When air is let into our vacuum pump, the rush can lift a loose oil baffle out of its place in the foreline. We want a removable stop above it, one per pump, 300 a year.

The baffle stands in a vertical tube of 39 mm bore. The tube has an internal groove, 40 mm across and 2.2 mm wide, centred 36.5 mm below the open top. The baffle's upper plate ends 39 mm below the top. It is a 38 mm disc with one side cut away 6 mm from the centre, and a 4 mm rod stands up 7 mm from its middle.

The baffle weighs about 33 g. Allow 10 N upward, an estimate of thirty times its weight. Gas must keep its way past the cut side. Fitters remove the stop with pliers from above at each cleaning. It lives in vacuum with silicone oil vapour.

An open ring of round wire can be squeezed smaller, lowered down the tube and released into the groove. It is bent from 2 mm stainless spring wire, 301, which needs no plating in the vacuum.

Fitted, the ring is 40 mm outside, and must close by 1 mm to pass the 39 mm bore. Closed evenly, that adds 193,000 x 1 x (1 / 18.5 - 1 / 19) = 275 MPa of bending. Pliers on the ears bend the back of the hoop most, to about 1.6 times that, or 440 MPa. This would leave a lasting bend in soft 304 but not in spring wire.

The hoop covers 290°. Its inside is 36 mm across, so it overlaps the 38 mm plate by 1 mm. The remaining gap faces the plate's cut side, and the ring still covers the whole round edge.

Both ends turn inward as ears for the pliers. They stand over the open side, about 8 mm clear of the rod. They are some 5 mm apart, and removal uses about 2.5 mm of that.

CAD program (OpenSCAD, mm):

```openscad
// Snap ring.

$fn = 96;

SNAP_R = 19;
SNAP_WIRE = 2;
SNAP_ARC = 290;
SNAP_EAR = 4;

EAR_ARC = 110;
HOOP_STEPS = 145;
EAR_STEPS = 22;

// A point of the wire's centre line, with the angle of its outward normal.
function arc_point(centre, r, a) =
    [centre[0] + r * cos(a), centre[1] + r * sin(a), a];

// An open ring whose ends turn inward for pliers.
function snap_line() =
    let (
        start = 180 - SNAP_ARC / 2,
        hoop = [for (i = [0 : HOOP_STEPS])
            arc_point([0, 0], SNAP_R, start + SNAP_ARC * i / HOOP_STEPS)],
        ear_centre = (SNAP_R - SNAP_EAR) * [cos(start), -sin(start)],
        ear = [for (i = [1 : EAR_STEPS])
            arc_point(ear_centre, SNAP_EAR, -start + EAR_ARC * i / EAR_STEPS)],
        bend = ear[EAR_STEPS - 1],
        tip = [bend[0] - SNAP_EAR * sin(bend[2]),
               bend[1] + SNAP_EAR * cos(bend[2]),
               bend[2]],
        end = concat(ear, [tip]),
        mirrored = [for (i = [len(end) - 1 : -1 : 0])
            [end[i][0], -end[i][1], -end[i][2]]]
    )
    concat(mirrored, hoop, end);

// Round wire along a flat path.
module wire(path, d) {
    n = $fn;
    last = len(path) - 1;
    points = [for (p = path, j = [0 : n - 1])
        let (t = 360 * j / n, out = d / 2 * cos(t))
        [p[0] + out * cos(p[2]), p[1] + out * sin(p[2]), d / 2 * sin(t)]];
    sides = [for (i = [0 : last - 1], j = [0 : n - 1])
        let (k = (j + 1) % n)
        [i * n + j, i * n + k, (i + 1) * n + k, (i + 1) * n + j]];
    caps = [
        [for (j = [n - 1 : -1 : 0]) j],
        [for (j = [0 : n - 1]) last * n + j]
    ];
    polyhedron(points = points, faces = concat(sides, caps), convexity = 6);
}

wire(snap_line(), SNAP_WIRE);
```
